In a three-pole relay the centre pole's moving contact sits on this spring, which carries 10 A and must press with about 0.4 N when bent 0.27 mm, 100,000 times, beside a warm coil in a 55 °C cabinet. Measured from the armature's hinge, the contact's 2 mm shank is at 27.8 mm, a board stands at 31.2 mm, and plastic clamps the spring from 15.5 to 2.2 mm, with 3.7 mm sleeves through it at 12 and 5.6 mm; an AWG16 lead is soldered on just behind the clamp. The neighbouring blades' edges run 4.3 mm from the centreline with 1.5 mm of air required, and inside the clamp, ribs from 14.3 mm back leave 4.15 mm either side; 200,000 a year.

One strip has to be both spring and conductor, and must keep its force when warm. Beryllium copper does both, stamped flat from 0.25 mm strip.

The free part is 5.4 mm wide, which leaves 1.6 mm of air to each neighbour, and 12.3 mm long from clamp to contact. Its rate is 3 × 130,000 × 0.00703 / 12.3³ = 1.47 N/mm, so 0.27 mm gives 0.40 N. The stress at the clamp is 0.40 × 12.3 / 0.056 = 88 MPa, low for this alloy.

Two 3.75 mm holes fit the sleeves and locate the blade. At 5.4 mm wide they would leave 0.41 mm² of metal, or 24 A/mm². The root therefore widens to 7.4 mm inside the clamp, still clear of the ribs, and keeps at least 0.73 mm², or 14 A/mm².

Behind the clamp a tag 3.4 mm wide and 4 mm long has a 1.7 mm hole for the lead's strands. The tip is rounded and ends 2.3 mm past the contact's centre, short of the board.

CAD program (OpenSCAD, mm):

```openscad
// Middle blade.

$fn = 96;

CARRIER_FRONT = -15.5;
CARRIER_BACK = -2.2;
SLEEVE_HOLE = 3.75;
NOTCH_L = 1.2;
FIXING_YS = [-12, -5.6];
CONTACT_Y = -27.8;
BLADE_T = 0.25;
BLADE_W = 5.4;
BLADE_TIP = 2.3;
ROOT_W = 7.4;
WIRE_HOLE = 1.7;
SOLDER_TAG_W = 3.4;
SOLDER_TAG_L = 4;
CONTACT_HOLE = 2.1;
NOTCH_END = CARRIER_FRONT + NOTCH_L;
TIP_Y = CONTACT_Y - BLADE_TIP;
TAIL_EYE = [0, CARRIER_BACK + SOLDER_TAG_L - SOLDER_TAG_W / 2];

// Each hole is [x, y, diameter].
MIDDLE_HOLES = [
    [0, CONTACT_Y, CONTACT_HOLE],
    for (y = FIXING_YS) [0, y, SLEEVE_HOLE],
    [TAIL_EYE[0], TAIL_EYE[1], WIRE_HOLE]
];

function mirrored(half) = concat(
    half,
    [for (i = [len(half) - 1 : -1 : 0]) [-half[i][0], half[i][1], half[i][2]]]
);

function unit(v) = v / norm(v);

// Points of the arc of radius r that rounds corner p between its neighbours a and b.
function corner_arc(a, p, b, r, steps = ceil($fn / 4)) =
    let (
        u = unit(a - p),
        v = unit(b - p),
        angle = acos(u * v),
        centre = p + unit(u + v) * r / sin(angle / 2),
        start = p + u * r / tan(angle / 2) - centre,
        from = atan2(start[1], start[0]),
        sweep = sign(cross(v, u)) * (180 - angle)
    )
    [for (i = [0 : steps])
        centre + r * [cos(from + sweep * i / steps), sin(from + sweep * i / steps)]];

// A face from its corners, each [x, y, radius].
module outline(corners) {
    n = len(corners);
    xy = [for (c = corners) [c[0], c[1]]];
    polygon([
        for (i = [0 : n - 1])
            each corner_arc(xy[(i + n - 1) % n], xy[i], xy[(i + 1) % n], corners[i][2])
    ]);
}

function middle_blade_edge() = mirrored([
    [BLADE_W / 2, TIP_Y, 1.5],
    [BLADE_W / 2, NOTCH_END + 0.3, 1],
    [ROOT_W / 2, NOTCH_END + 2, 1],
    [ROOT_W / 2, CARRIER_BACK, 1.2],
    [SOLDER_TAG_W / 2, CARRIER_BACK, 0.5],
    [SOLDER_TAG_W / 2, CARRIER_BACK + SOLDER_TAG_L, 1]
]);

module piece(corners, holes, thickness) {
    linear_extrude(height = thickness)
        difference() {
            outline(corners);
            for (h = holes)
                translate([h[0], h[1]])
                    circle(d = h[2]);
        }
}

piece(middle_blade_edge(), MIDDLE_HOLES, BLADE_T);
```
